- The fixed axle of a track wheel on a slope mower.
- It stands between two steel cheeks, 130 mm apart inside and 5 mm thick, each with a 13.5 mm hole on the axis. The cheeks can't be spread.
- The wheel is 120 mm wide. Flush in each end sits a ball bearing of 20 mm bore and 14 mm width; between the bearings the wheel's bore is 40 mm.
- A loose 4.6 mm spacer fills the room outside each bearing.
- The wheel turns and the axle stands still. Tightening the axle must not load the bearings sideways.
- Worst load: 4.8 kN across the axle, shared by both bearings.
- Mud and water.
- 4,000 a year.

Tightening must not squeeze the bearings, so the axle alone is clamped. It is 129.6 mm long, which lets it slip between the cheeks. An M12 bolt in each end draws the cheeks onto its faces.

Bearings, wheel and spacers then have 0.4 mm of float. The 25 mm middle is 91.6 long, where the bearings stand 92 apart, so its shoulders never pinch them. The journals are ground to 19.98 mm: the inner rings slide on, which is right for a ring that doesn't turn under its load.

It is turned from C45 bar and zinc plated. Each bearing's 2.4 kN acts 12 mm from its cheek. That is 29 N m, or about 42 MPa in the 20 mm journal with its threaded hole. As the cheeks' holes have play, friction holds the ends: 2.4 kN needs about 16 kN of clamping, and an M12 bolt gives some 40. The threads are 24 deep.

The model, in build123d:

```python
"""Roller axle. The bolts clamp it alone: the inner rings slide on, and lie free between its shoulders and the spacers."""

import math
from build123d import *

def sin(a):
    return math.sin(math.radians(a))


def tan(a):
    return math.tan(math.radians(a))


SIDES = (1, -1)  # left, right
PITCH = {3: 0.5, 4: 0.7, 5: 0.8, 6: 1, 8: 1.25, 10: 1.5, 12: 1.75, 16: 2}
ROLLER_W = 120
WHEEL_BEARING = (20, 47, 14)  # 6204
AXLE_TAP = 12
AXLE_TAP_DEEP = 24
AXLE_D, AXLE_PLAY, WHEEL_FLOAT = 25, 0.4, 0.4  # play of the axle between the cheeks, and of the wheel on its axle
BEAM_W = 140
BEAM_T = 5


def outline(points):
    """A face through corners (x, y) or (x, y, radius)."""
    edges, ends = [], []
    for k, p in enumerate(points):
        here = Vector(p[:2])
        a, b = (Vector(points[k - 1][:2]) - here).normalized(), (Vector(points[(k + 1) % len(points)][:2]) - here).normalized()
        r, half = p[2] if len(p) > 2 else 0, a.get_angle(b) / 2
        ends.append((here + a * r / tan(half), here + b * r / tan(half)) if r else (here, here))
        if r:
            edges.append(Edge.make_three_point_arc(ends[-1][0], here + (a + b).normalized() * (r / sin(half) - r), ends[-1][1]))
    edges += [Edge.make_line(p[1], q[0]) for p, q in zip(ends, ends[1:] + ends[:1]) if (p[1] - q[0]).length > 1e-6]
    face = Face(Wire.combine(edges)[0])
    return face if face.normal_at().Z > 0 else -face


def turned(profile):
    """A solid of revolution about z, from corners (radius, z) or (radius, z, fillet)."""
    with BuildPart() as part:
        with BuildSketch(Plane.XZ):
            add(outline(profile))
        revolve(axis=Axis.Z)
    return part.part


def tapped_hole(d, deep, z, way):
    """A blind thread that enters at height z and runs along way (1 or -1), with the drill's run-out and point."""
    core, more = (d - PITCH[d]) / 2, deep + 3 * PITCH[d]
    return turned([(0, z), (d / 2, z), (d / 2, z + way * deep), (core, z + way * deep), (core, z + way * more), (0, z + way * (more + core / tan(59)))])


WHEEL_JOURNAL = WHEEL_BEARING[0] - 0.02
AXLE_L, AXLE_CHAMFER = BEAM_W - 2 * BEAM_T - AXLE_PLAY, 0.8
AXLE_SHOULDER = (ROLLER_W - WHEEL_FLOAT) / 2 - WHEEL_BEARING[2]
stock = 0

with BuildPart() as axle:
    Cylinder(WHEEL_JOURNAL / 2 + stock, AXLE_L)
    chamfer(axle.edges().filter_by(GeomType.CIRCLE), AXLE_CHAMFER)
    Cylinder(AXLE_D / 2, 2 * AXLE_SHOULDER)
    add([tapped_hole(AXLE_TAP, AXLE_TAP_DEEP, s * AXLE_L / 2, -s) for s in SIDES], mode=Mode.SUBTRACT)

result = axle.part
```
